All supplies of a welding robot enter through this panel, which closes an opening in the back of its cast base; 480 are made a year. With the floor and the base's centreline as datum, the opening spans 192 mm to each side and from 16 to 134 mm high, in a flat face 448 mm wide with M6 threads at ±207 mm, at heights of 16, 78 and 140 mm. It must hold one signal socket (fixing holes 70 by 32 mm, body 54 by 34 mm), three power sockets (103 by 32 mm, body 87 by 34 mm), each with M4 screws and locking levers 56 mm wide, and two M20 water unions with 24 mm nuts, against plugging forces and cable pull, in spatter and dripping water.

Lying end to end, the four sockets' screw patterns alone would take 3 × 103 + 70 = 379 mm of the 384 mm opening, so I stand the sockets upright. They sit at 62 and 140 mm each side of the centre, all at 78 mm height. That leaves 22 mm between neighbouring levers for fingers. The two unions go one above the other on the centreline, 48 mm apart.

The panel is 440 by 149 mm of 4 mm DC01 sheet, laser-cut flat and powder coated. Four millimetres lets the sockets' M4 screws be tapped straight into the sheet with more than five turns of thread, so no nuts have to be held behind it. It also keeps the panel stiff when a plug is pushed home. The M4 threads are masked while the panel is coated, because it is earthed through their screws, by the sockets' earthed frames; that earth is measured before the robot is first switched on.

It laps the opening by 28 mm at the sides and at least 13 mm above and below. The lap alone would let dripping water creep in to the live contacts, so a bead of liquid gasket goes round the opening, and is renewed whenever the panel has been off. Six M6 screws hold it, and with it off the whole opening is free for hands.

CAD program (CadQuery, mm):

```python
"""Connector panel."""

import cadquery as cq

PANEL_FACE = -410
PANEL_WIDTH, PANEL_BOTTOM, PANEL_TOP, PANEL_RADIUS = 440, 3, 152, 6
PANEL_THICKNESS = 4  # with it off, both hands reach the cables behind it
PANEL_BOLTS = [(y, z) for y in (-207, 207) for z in (16, 78, 140)]
PANEL_BOLT_CLEARANCE = 6.6
SOCKETS = [(y, 78) for y in (-140, -62, 62, 140)]  # signals, small motors, large motors, welding current
SIGNAL_SOCKET, POWER_SOCKET = 70, 103  # between the screws of bulkhead housings 6B and 16B
SOCKET_SIZES = [SIGNAL_SOCKET, *3 * [POWER_SOCKET]]
SOCKET_THREAD = 4
UNIONS, UNION_THREAD = [(0, z) for z in (52, 100)], 20

SOCKET_BOLTS = [
    (y + dy, z + dz)
    for size, (y, z) in zip(SOCKET_SIZES, SOCKETS)
    for dz in (-size / 2, size / 2)
    for dy in (-16, 16)
]

panel = (
    cq.Workplane("YZ", origin=(PANEL_FACE - PANEL_THICKNESS, 0, 0))
    .moveTo(0, (PANEL_BOTTOM + PANEL_TOP) / 2)
    .rect(PANEL_WIDTH, PANEL_TOP - PANEL_BOTTOM)
    .extrude(PANEL_THICKNESS)
    .edges("|X")
    .fillet(PANEL_RADIUS)
)

for size, (y, z) in zip(SOCKET_SIZES, SOCKETS):
    opening = (
        cq.Workplane("YZ", origin=(PANEL_FACE - PANEL_THICKNESS - 1, y, z))
        .rect(36, size - 14)
        .extrude(PANEL_THICKNESS + 2)
        .edges("|X")
        .fillet(3)
    )
    panel = panel.cut(opening)

for spots, d in (
    (PANEL_BOLTS, PANEL_BOLT_CLEARANCE),
    (SOCKET_BOLTS, SOCKET_THREAD),
    (UNIONS, UNION_THREAD + 0.5),
):
    holes = (
        cq.Workplane("YZ", origin=(PANEL_FACE - PANEL_THICKNESS - 1, 0, 0))
        .pushPoints(spots)
        .circle(d / 2)
        .extrude(PANEL_THICKNESS + 2)
    )
    panel = panel.cut(holes)

result = panel
```
